- Joins a phone clamp to its arm, so that the phone can tilt 20° each way and roll all round. 40,000 a year.
- Datum: the centre of the joint, + toward the clamp.
- Arm side: a spherical seat for a 12 mm ball. Its mouth is 8.5 mm across at +4.2 and opens to 11.4 mm at +5.3, where the arm's end face lies. That face is flat to a radius of 9 mm, then rounded by 3 mm.
- A plastic cup presses on the ball from behind with 110 N.
- Clamp side: a flat back, about 30 x 40 mm. In its middle is a seat 2.5 mm deep, 8.14 mm across with two flats 6.06 mm apart. The floor is a steel plate 1.2 mm thick, with a 2.7 mm hole for an M2.5 x 5 screw.
- The joint slips at 0.3 N m when tightened hard. The clamp must not twist on the stud.
- A knock of 20 N can hit the clamp, whose open jaws reach 48.5 mm from the stud's axis.
- The ball is turned by hand for years, dry.

A ball, neck and collar on one axis suit turning. Aluminium 7075 is strong enough for a slim neck, and hard anodising gives the ball a wearing skin.

The neck is 4.6 mm. At 20° the mouth's edge comes to 6 × sin 25° = 2.5 mm from the stud's axis, just outside the neck's 2.3 mm. The tapped hole reaches into the neck, so the weakest section is a tube, 4.6 mm outside and 2.5 mm inside: 300 N mm / 8.7 mm³ = 34 MPa while the joint slips. At about 22° the neck meets the mouth's edge, and the joint can slip no further that way. A knock of 20 N on the end of an open jaw then bends the neck with 20 × 48.5 = 970 N mm: 970 / 8.7 = 111 MPa, still far below the 500 MPa or so at which 7075-T6 yields.

The clamp's back lies at +9. When tilted fully, it clears the arm's rounded end by about 0.7 mm.

An 8 mm collar with flats 6 mm apart drops into the clamp's seat and keeps it from twisting. The stud ends at +11.5, on the steel plate, so screw and stud clamp metal only. The thread is 5.2 mm deep for the 3.8 mm of screw that passes the plate. The back of the ball is faced at -5.7.

The model, in build123d:

```python
"""Ball stud."""

import functools
from build123d import *

BALL_D = 12
BALL_TO_CLAMP = 9
STUD_SCREW = (2.5, 5, 5, 2.1)
BALL_NECK, BALL_COLLAR, BALL_FLATS, BALL_KEYED = 4.6, 8, 6, 2.5
BALL_END, STUD_END = BALL_D / 2 - 0.3, BALL_TO_CLAMP + BALL_KEYED
STUD_CONE = (BALL_TO_CLAMP - 1.7, BALL_TO_CLAMP - 0.6)  # from the neck up to the collar
STUD_TAPPED, STUD_DRILLED = 5.2, 7.2
ON_FLOOR = (Align.CENTER, Align.CENTER, Align.MIN)


def outline(points, plane=Plane.XY):
    """A closed outline; a third number rounds that corner."""
    with BuildSketch() as sketch:
        Polygon(*[p[:2] for p in points], align=None)
        for x, y, radius in (p for p in points if len(p) == 3):
            fillet(sketch.vertices().sort_by_distance((x, y, 0))[0], radius)
    return plane * sketch.sketch


def turned(points, at=Plane.XY, mode=Mode.ADD):
    """Revolves a half section (radius, height) about the z axis of a plane."""
    return revolve(outline(points, Plane(at.origin, x_dir=at.x_dir, z_dir=-at.y_dir)), Axis(at.origin, at.z_dir), mode=mode)


@functools.cache
def make_ball_stud():
    """Drawn about the ball's centre, with the stem along z."""
    neck, collar = BALL_NECK / 2, BALL_COLLAR / 2
    core = STUD_SCREW[0] / 2
    with BuildPart() as stud:
        Sphere(BALL_D / 2)
        turned([(0, 0), (neck, 0), (neck, STUD_CONE[0]), (collar, STUD_CONE[1]), (collar, STUD_END - 0.3), (collar - 0.3, STUD_END), (0, STUD_END)])
        with Locations((0, 0, -BALL_END)):  # the faced end of the bar
            Box(BALL_D, BALL_D, 1, align=(Align.CENTER, Align.CENTER, Align.MAX), mode=Mode.SUBTRACT)
        with Locations(*[(0, s * (BALL_FLATS / 2 + 2), BALL_TO_CLAMP - 0.3) for s in (1, -1)]):
            Box(BALL_D, 4, 4, align=ON_FLOOR, mode=Mode.SUBTRACT)
        turned([(0, STUD_END), (core, STUD_END), (core, STUD_END - STUD_TAPPED), (1.025, STUD_END - STUD_TAPPED), (1.025, STUD_END - STUD_DRILLED), (0, STUD_END - STUD_DRILLED - 0.6)], mode=Mode.SUBTRACT)
    return stud.part


result = make_ball_stud()
```
